- Wall across an instrument cabinet: wet work in front, mains behind.
- Datum: front face; (y right of middle, height above floor), mm.
- Optical plate against its back, about 4 kg loaded: y -72 to 85, height 56 to 575. M4 threads: y -64 and 78, heights 75, 262, 490; clips at y -64, heights 100, 294, 380. Its mounts reach forward between y -50 and 68, heights 66 to 560.
- Cabinet sides, 277 apart inside: M4 studs 31.5 back, in pairs 12 apart, centred 48 high and every 121 above. Their feet turn in along the floor, 3 high at the bend, 230 apart.
- Valve, 35 across, passes at (94, 201); its posts, on M4 clinch studs: (104, 171), (104, 231).
- Guide post, M3: (95, 295), (95, 307).
- Lid: underside 608.5 high.
- Door switch, right flank, on M3 clinch standoffs: (12.4 back, 267.4), (22.7 back, 245.2). A bolt 8.1 across reaches it at (127.4, 250).
- Cable bushes, 20, bore 17: (108, 535), (-105, 430). Earth, M4 clinch stud: (-60, 38).
- Passes 32 m³/h of air, no 12 mm finger. 200 yearly.

This wall separates liquid from mains and holds the optics, but the optical plate behind it gives them their stiffness. A sheet of 1.5 mm DC01 steel is therefore enough, laser-cut, folded and powder-coated black.

The window is 122 x 505 mm. It lets the mounts sit directly on the plate and leaves a border for the plate's six screws.

Both edges fold back 42 mm, which puts 10.5 mm of steel behind the centres of the side studs. Twenty studs share the 4 kg, about 2 N each. The right flange also takes the door switch.

Cooling air passes fifteen slots of 50 x 6 mm. They open 44 cm², so 32 m³/h flows at about 2 m/s. The slots, and the 11 mm hole for the door's bolt, are too narrow for a 12 mm finger. The two cable bushes are not: their bores are 17 mm, 5 mm too wide, and the thin leads don't fill them. Once the leads are drawn through, and before the mains is connected, a slit rubber plug is therefore closed round them in each. It is 18 mm across, so that the bore grips it, and its 22 mm rim lies on the bush's front, so that a finger can't push it through.

The lowest 4 mm narrows to 228 mm. The screw places are masked against powder.

The model, in CadQuery:

```python
"""Bulkhead. x points forwards, y right, z up; the front face lies at x = -8.5 and the cabinet's floor at z = 50."""

import cadquery as cq

BOTH = (-1, 1)
CLEAR = {2.5: 2.7, 3: 3.4, 4: 4.5}
CLINCH = {3: (4.2, 6.3, 1.5), 4: (5.4, 7.9, 2), 6: (8.7, 11, 4)}  # hole, body, height
HALF = 140
BOTTOM = 50
TOP = 660
SHEET = 1.5
BEND = 2 * SHEET  # outside radius
SIDE_TOP = TOP - BEND
STUD_X = -40
STUD_ZS = [98 + 121 * k + s * 6 for k in range(5) for s in BOTH]
SWITCH = cq.Vector(-26, 132.5, 306.3)
SWITCH_HOLES = [(SWITCH.x - s * 5.15, SWITCH.z - s * 11.1) for s in BOTH]
FINGER = cq.Vector(5, SWITCH.y - 5.15, SWITCH.z - 6.3)  # a bolt in the door, set and locked so that it presses the switch
FINGER_HOLE_Y = FINGER.y + 0.4
FINGER_HOLE = 11
PLATE_X = -10
AXIS_Y = 10
PLATE_LOW = 106
PLATE_HIGH = 625
BULKHEAD_X, WINDOW_HALF = PLATE_X + SHEET, 61
PLATE_SCREWS = [(y, z) for y in (-74, 68) for z in (125, 312, 540)]
FIBRE_CLIP_ZS = (150, 344, 430)
HOUSE_Z = 585
POST = cq.Vector(BULKHEAD_X, 95, 351)
POST_SCREWS = (-6, 6)
VALVE = cq.Vector(PLATE_X, 94, 251)
VALVE_D = 35
VALVE_POSTS = [(10, s * 30) for s in BOTH]
STRAP = cq.Vector(-50, -60, BOTTOM), cq.Vector(PLATE_X, -60, 88)  # earths the bulkhead and what it carries
CABLE_BUSHES = [(108, 585), (-105, 480)]  # a slit rubber plug closes each bore round its leads


def block(x0, x1, y0, y1, z0, z1):
    return cq.Workplane("XY", origin=(x0, y0, z0)).box(x1 - x0, y1 - y0, z1 - z0, centered=False)


half, low = HALF - SHEET, BOTTOM + BEND + 1
leg_end, bend_x = BULKHEAD_X - 42, BULKHEAD_X - BEND

# the plate with its two side flanges
bulkhead = (
    cq.Workplane("XY", origin=(0, 0, low))
    .moveTo(leg_end, -half)
    .lineTo(bend_x, -half)
    .tangentArcPoint((BULKHEAD_X, BEND - half), relative=False)
    .lineTo(BULKHEAD_X, half - BEND)
    .tangentArcPoint((bend_x, half), relative=False)
    .lineTo(leg_end, half)
    .lineTo(leg_end, half - SHEET)
    .lineTo(bend_x, half - SHEET)
    .tangentArcPoint((PLATE_X, half - BEND), relative=False)
    .lineTo(PLATE_X, BEND - half)
    .tangentArcPoint((bend_x, SHEET - half), relative=False)
    .lineTo(leg_end, SHEET - half)
    .close()
    .extrude(SIDE_TOP - low)
    .union(block(PLATE_X, BULKHEAD_X, BEND - half, half - BEND, SIDE_TOP, TOP - SHEET))
    .union(block(PLATE_X, BULKHEAD_X, -114, 114, BOTTOM, low))
)

# holes in the flanges
studs = cq.Workplane("XZ").pushPoints([(STUD_X, z) for z in STUD_ZS]).circle(CLEAR[4] / 2).extrude(HALF, both=True)
switch = cq.Workplane("XZ").pushPoints(SWITCH_HOLES).circle(CLINCH[3][0] / 2).extrude(-HALF)

# openings in the plate
window = (
    cq.Workplane("YZ", origin=(PLATE_X, AXIS_Y, (PLATE_LOW + PLATE_HIGH) / 2))
    .rect(2 * WINDOW_HALF, PLATE_HIGH - PLATE_LOW - 14)
    .extrude(SHEET)
    .edges("|X")
    .fillet(2)
)
openings = (
    cq.Workplane("YZ", origin=(PLATE_X, 0, 0))
    .pushPoints([(VALVE.y, VALVE.z)])
    .circle(VALVE_D / 2 + 1)
    .pushPoints(
        [(AXIS_Y + y, z) for y, z in PLATE_SCREWS]
        + [(AXIS_Y + PLATE_SCREWS[0][0], z) for z in FIBRE_CLIP_ZS]
    )
    .circle(CLEAR[4] / 2)
    .pushPoints([(VALVE.y + y, VALVE.z + z) for y, z in VALVE_POSTS])
    .circle(2)
    .pushPoints([(POST.y, POST.z + z) for z in POST_SCREWS])
    .circle(CLEAR[3] / 2)
    .pushPoints([(FINGER_HOLE_Y, FINGER.z)])
    .circle(FINGER_HOLE / 2)
    .pushPoints([(STRAP[1].y, STRAP[1].z)])
    .circle(2)
    .pushPoints(CABLE_BUSHES)
    .circle(10.1)
    .extrude(SHEET)
)
slots = (  # cooling air
    cq.Workplane("YZ", origin=(PLATE_X, 0, 0))
    .pushPoints(
        [(-102, HOUSE_Z - 5 + 10 * k) for k in range(-4, 5)]
        + [(56 * k, 641 + s * 5) for k in (-1, 0, 1) for s in BOTH]
    )
    .slot2D(50, 6)
    .extrude(SHEET)
)

result = bulkhead.cut(studs).cut(switch).cut(window).cut(openings).cut(slots)
```
